Each charger has four power transformers, and each of their cores consists of two equal halves: 16,000 halves a year. Design the half.

The primary has 12 turns and sees up to 430 V at 97 kHz and above. The magnetising inductance should be about 50 µH.

Datum: the middle of the plane where the halves meet, x along the coil's axis.
- The coil former has a bore of 20.6 x 27.6 mm and is 44.5 mm long, half on each side of the plane. Its flanges are 44 mm wide.
- The finished coil reaches 22.2 mm to either side of the axis. Above and below, it may stand out of the core.
- Transformers stand side by side at 66 mm pitch. Along x the next component begins 33.5 mm from the plane.

Fan air passes the cores, at up to about 70 °C.

At 97 kHz a metal core would heat up by eddy currents, so I choose MnZn ferrite, pressed and fired. An E shape lets the wound former slide on from the open side.

The middle leg is 20 x 27 mm and fits the former with 0.6 mm of play. Its 540 mm² carry 430 / (4 x 97,000 x 12 x 0.00054) = 0.17 T, well below saturation even when warm. The outer legs and the back are 10 mm thick, because each carries half the flux.

The windows are 12.5 mm wide and 22.5 deep. That leaves 0.3 mm beside the coil and 0.25 mm at the former's end. The half is 65 mm wide and 32.5 deep, inside the room given. Firing scatters sizes by up to 2%, though: the 45 mm across both windows can shrink to 44.1, too little for the 44.4 mm coil, and the 65 mm can grow to 66.3, more than the pitch. So the halves are ordered and gauged with at least 44.5 mm across the windows and at most 65.8 mm outside. Grinding the outer legs sets the windows' depth.

The middle leg is ground 1.2 mm shorter than the outer two, so two halves leave a 2.4 mm gap. It sets the inductance. A gap of 2 mm would seem to do: 4π x 10⁻⁷ x 12² x 0.00054 / 0.002 = 49 µH by the leg's section alone. But the field bulges out round the gap, to about 22 x 29 mm, which makes it 4π x 10⁻⁷ x 12² x 0.000638 / 0.002 = 58 µH, some 15% too much. Round 2.4 mm it bulges to about 22.4 x 29.4 mm, which gives 4π x 10⁻⁷ x 12² x 0.000659 / 0.0024 = 50 µH. The outer legs are ground in one plane to meet without a gap. Chamfers of 0.3 mm protect the brittle edges.

The part in CadQuery (millimetres):

```python
"""Ferrite half."""

import cadquery as cq

E_W, E_H, E_T, E_LEG, E_WINDOW, E_DEPTH, E_GAP = 65, 32.5, 27, 20, 45, 22.5, 2.4  # E 65/32/27; the gap sets the magnetising inductance

# winding windows, open towards -x
windows = (
    cq.Workplane("XY")
    .pushPoints([((E_DEPTH - 1) / 2, way * (E_LEG + E_WINDOW) / 4) for way in (1, -1)])
    .rect(E_DEPTH + 1, (E_WINDOW - E_LEG) / 2)
    .extrude(E_T / 2, both=True)
    .edges("|Z")
    .fillet(0.5)
)

# the centre leg stands back by half of E_GAP
gap = cq.Workplane("XY").box(E_GAP, E_LEG, E_T)

core = (
    cq.Workplane("XY")
    .box(E_H, E_W, E_T, centered=(False, True, True))
    .cut(windows)
    .cut(gap)
    .faces("|Z")
    .edges()
    .chamfer(0.3)
)

result = core
```
